Upper half of a drone's battery case. The pack weighs about 635 g and is lifted out by this half, one-handed, perhaps in gloves.

Datum: the pack's underside and front end, mm. The case is 82 wide and 109 long and parts at height 21. The lower half has a lip that rises inside the lid's side walls.

- Four cells, 21.2 across and 70.3 long, lie crosswise in the lid with axes at height 31.2, at 12.6, 35, 57.4 and 79.8 from the front. They must not shift.
- A circuit board stands at 104.6 to 106.2 from the front, up to height 35.
- A 25 mm strap crosses the top, centred 52 from the front, and must not creep back.
- The lower half has vents in both ends, 24 × 2.5, at height 18.5 and 22 either side of centre. Keep drips off them.

One pack per aircraft; 200 a year.

The lid has to hold cells, guide a strap and give a grip, at a volume that doesn't repay a mould. Sintered PA12 allows all of it in one piece with 1.2 mm walls and no draft.

Two 3 mm ribs, 52 apart, are cut into saddles for the cells, which are bonded there. They stop 4 short of the cells' axes, so the cells drop straight in.

On top, a crowned grip 5 high and 69 wide stands 66 to 84 from the front. It is hollow, to save mass. The strap's rear edge lies at 64.5, so the grip keeps it from creeping back. An arched lip, 1.5 high, ends 16 from the front.

Over each end's vents a ledge stands 1.5 out from the wall, just above the parting line, and sheds drips. The roof slopes down by 7 over the last 19 mm and still clears the circuit board.

The part in CadQuery (millimetres):

```python
"""Battery lid. The origin is on the pack's underside, midway across and 35 behind its front end; y points to the rear."""

import math
import cadquery as cq

SNUG = 0.3
BOND = 0.2  # a line of epoxy on a printed face
PACK_W, PACK_H, PACK_EDGE = 82, 43.6, 7
PACK_Y = (-35, 74)
PACK_WALL, PACK_SEAM = 1.2, 21
PACK_TAIL = (19, 7)  # the slope at its rear end: length, drop
PACK_VENT = (24, 2.5)
PACK_VENTS_X = 22
DRIP_EDGE = 1.5
GRIP_Y, GRIP_W, GRIP_H, GRIP_CROWN = (31, 49), 69, 5, 1
LIP_Y, LIP_W, LIP_H, LIP_ARCH = (-33, -19), 66, 1.5, 10
CELL_D = 21.2
CELL_PITCH = 22.4
CELL_Y = -22.4
CELL_LOW = PACK_WALL + CELL_D / 2
CELL_HIGH = CELL_LOW + CELL_PITCH * math.sin(math.radians(60))
UPPER_CELLS = [(CELL_Y + k * CELL_PITCH, CELL_HIGH) for k in range(4)]
SADDLE_X, SADDLE_T, SADDLE_END, SADDLE_SHORT = 26, 3, 2.7, 4
BASE = (True, True, False)


def corner(a, b, c, radius):
    """Start, middle and end of the arc that rounds the corner b."""
    u, v = (b - a).normalized(), (c - b).normalized()
    half = u.getAngle(v) / 2
    reach = radius * math.tan(half)
    return b - u * reach, b + (v - u).normalized() * (radius * (1 / math.cos(half) - 1)), b + v * reach


def rounded(corners, plane="XY", origin=(0, 0, 0)):
    """A closed outline through corners (x, y) or (x, y, radius)."""
    spots = [cq.Vector(c[0], c[1]) for c in corners]
    turns = [corner(spots[k - 1], spots[k], spots[(k + 1) % len(spots)], c[2]) if len(c) > 2 and c[2] else (spots[k],)
             for k, c in enumerate(corners)]
    start = turns[-1][-1]
    outline = cq.Workplane(plane, origin=origin).moveTo(start.x, start.y)
    for turn in turns:
        outline = outline.lineTo(turn[0].x, turn[0].y)
        if len(turn) == 3:
            outline = outline.threePointArc(turn[1], turn[2])
    return outline.close()


def whole(half):
    """Both halves of an outline."""
    return [*half, *((-c[0], *c[1:]) for c in reversed(half) if c[0])]


def pack_body(inset):
    """The case's outside, or the room that lies inset from it."""
    stations = ((PACK_Y[0] + inset, PACK_H), (PACK_Y[1] - PACK_TAIL[0] - inset / 3, PACK_H), (PACK_Y[1] - inset, PACK_H - PACK_TAIL[1] + inset / 2))
    sections = [rounded(whole([(PACK_W / 2 - inset, inset, 2 - inset), (PACK_W / 2 - inset, top - inset, PACK_EDGE - inset)]), "XZ", (0, y, 0)).val()
                for y, top in stations]
    return cq.Workplane(obj=cq.Solid.makeLoft(sections, True))


def pack_case():
    """The whole hollow case, before it is parted, with the crowned grip at the rear and the arched lip at the front."""
    top, (front, back), (near, far) = PACK_H + GRIP_H, GRIP_Y, LIP_Y
    grip = rounded(
        whole([(GRIP_W / 2 + 1, PACK_H - 1), (GRIP_W / 2, top - GRIP_CROWN, 2), (0, top + GRIP_CROWN / 2, 400)]), "XZ", (0, front, 0)
    ).extrude(front - back)
    lip = rounded(
        whole([(LIP_W / 2, near, 1.5), (LIP_W / 2, far - LIP_ARCH, 3), (LIP_W / 4, far, 40)]), "XY", (0, 0, PACK_H)
    ).extrude(LIP_H, taper=15)
    # drip edges over the vents
    drips = (
        cq.Workplane(origin=(0, 0, PACK_SEAM))
        .pushPoints([(0, y) for y in PACK_Y])
        .box(2 * PACK_VENTS_X + PACK_VENT[0] + 4, 2 * DRIP_EDGE, PACK_WALL, centered=BASE)
    )
    grip_room = cq.Workplane(origin=(0, sum(GRIP_Y) / 2, top - GRIP_CROWN - PACK_WALL - 2 * GRIP_H)).box(
        GRIP_W - 3, back - front - 2 * PACK_WALL, 2 * GRIP_H, centered=BASE
    )
    return pack_body(0).union(grip).union(lip).union(drips).cut(pack_body(PACK_WALL)).cut(grip_room)


def saddles(cells, wall):
    """Two ribs that reach from the wall at that height nearly to the middle of a row of cells"""
    (first, middle), (last, _) = cells[0], cells[-1]
    tips = middle + math.copysign(SADDLE_SHORT, wall - middle)
    room = (
        cq.Workplane("YZ")
        .pushPoints([(y, z + math.copysign(BOND, middle - wall)) for y, z in cells])
        .circle(CELL_D / 2 + SNUG)
        .extrude(PACK_W / 2, both=True)
    )
    return (
        cq.Workplane(origin=(0, (first + last) / 2, (tips + wall) / 2))
        .pushPoints([(-SADDLE_X, 0), (SADDLE_X, 0)])
        .box(SADDLE_T, last - first + CELL_D + 2 * SADDLE_END, abs(tips - wall))
        .cut(room)
        .intersect(pack_body(PACK_WALL / 2))
    )


above_seam = cq.Workplane(origin=(0, 0, PACK_SEAM)).box(2 * PACK_W, 2 * PACK_W, PACK_H, centered=BASE)
lid = pack_case().intersect(above_seam).union(saddles(UPPER_CELLS, PACK_H))

result = lid
```
